A metering pump and its gearmotor must stand on a cabinet floor as one unit, in line, with their axis 70 mm above the floor; 240 units a year are built. Along that axis, from the pump's mounting face, the pump's shaft ends at 79 mm and the motor's shaft reaches back 44 mm from its own face, with a 60 mm coupling between them that forgives 2 mm and 2 degrees. The pump has a 44 mm round nose on the axis and four M6 bolts at ±26 mm in height and 25 mm to one side and 59 mm to the other; the motor has a 73 mm pilot and M6 threads on a 69.6 mm square, weighs 4.7 kg, is 190 mm long and gives up to 18 N m, and the floor has M6 threads 34 and 94 mm along the axis, 33 mm to the first side and 63 mm to the other.

Since the coupling forgives 2 degrees, two bent flanges are accurate enough and no machined base is needed. One strip of 4 mm S235 is laser-cut, bent into a U and powder-coated.

The span is the two shafts plus a gap: 79 + 5 + 44 = 128 mm over the outside. The motor's weight, about 95 mm outside its flange, bends it with 4.4 N m. At the lower motor screws the holes leave 83 mm of the 120 mm width, and 4 mm thickness then sees 20 MPa.

The pump's flange has a 44.5 mm hole, which centres the nose, and four 6.6 mm holes. The motor's flange has a 73.5 mm hole and four more of 6.6 mm. The motor's screws go in from inside the U, so the pump's flange also has four 10 mm holes in line with them for a long key. The top stays open for the coupling and the nuts. Four 6.6 mm holes in the base match the floor.

CAD program (FreeCAD, mm):

```python
"""Pump cradle. The origin lies on the axis in the pump's mounting face; Z runs to the motor, X points up, and -Y is the first side."""

import FreeCAD as App
import Part
from FreeCAD import Vector

CLEAR = {4: 4.5, 5: 5.5, 6: 6.6, 8: 9}
MODULE = 2
TEETH = 17
CENTRES = MODULE * TEETH
PUMP_MOUNTS = [(x, CENTRES / 2 + y) for x in (-26, 26) for y in (-42, 42)]
GLAND_OUT = [(21.9, 3), (44, 14)]
CRADLE_T, CRADLE_SPAN, CRADLE_RISE, CRADLE_OVER, CRADLE_Y = 4, 128, 70, 45, (-45, 75)
REDUCER_PILOT, REDUCER_SQUARE = 73, 69.6  # NEMA 34 face
CRADLE_FEET = [(y, z) for y in (-33, 63) for z in (34, 94)]
UP = Vector(0, 0, 1)
DOWN = Vector(0, 0, -1)
EAST = Vector(1, 0, 0)


def bore(d, depth, at=(0, 0, 0), way=UP):
    return Part.makeCylinder(d / 2, depth, Vector(*at), way)


def holes(d, depth, points, z=0, way=UP):
    return [bore(d, depth, (x, y, z), way) for x, y in points]


def rounded_block(inset, r):
    """Block inside the cradle's outline, inset from its back and both plates, with the radius r at the two bends."""
    x = -CRADLE_RISE + inset
    block = Part.makeBox(
        CRADLE_OVER - x,
        CRADLE_Y[1] - CRADLE_Y[0],
        CRADLE_SPAN - 2 * inset,
        Vector(x, CRADLE_Y[0], inset),
    )
    bends = [e for e in block.Edges if e.BoundBox.XMax < x + 0.01 and e.BoundBox.ZLength < 0.01]
    return block.makeFillet(r, bends)


REDUCER_SCREWS = [(x * REDUCER_SQUARE / 2, y * REDUCER_SQUARE / 2) for x in (-1, 1) for y in (-1, 1)]

cradle = rounded_block(0, 2 * CRADLE_T).cut(rounded_block(CRADLE_T, CRADLE_T))

cuts = [bore(GLAND_OUT[1][0] + 0.5, CRADLE_T)]
cuts += holes(CLEAR[6], CRADLE_T, PUMP_MOUNTS)
cuts += holes(10, CRADLE_T, REDUCER_SCREWS)  # for the driver
cuts.append(bore(REDUCER_PILOT + 0.5, CRADLE_T, (0, 0, CRADLE_SPAN), DOWN))
cuts += holes(CLEAR[6], CRADLE_T, REDUCER_SCREWS, CRADLE_SPAN, DOWN)
for y, z in CRADLE_FEET:
    cuts.append(bore(CLEAR[6], CRADLE_T, (-CRADLE_RISE, y, z), EAST))

result = cradle.cut(cuts)
Part.show(result)
```
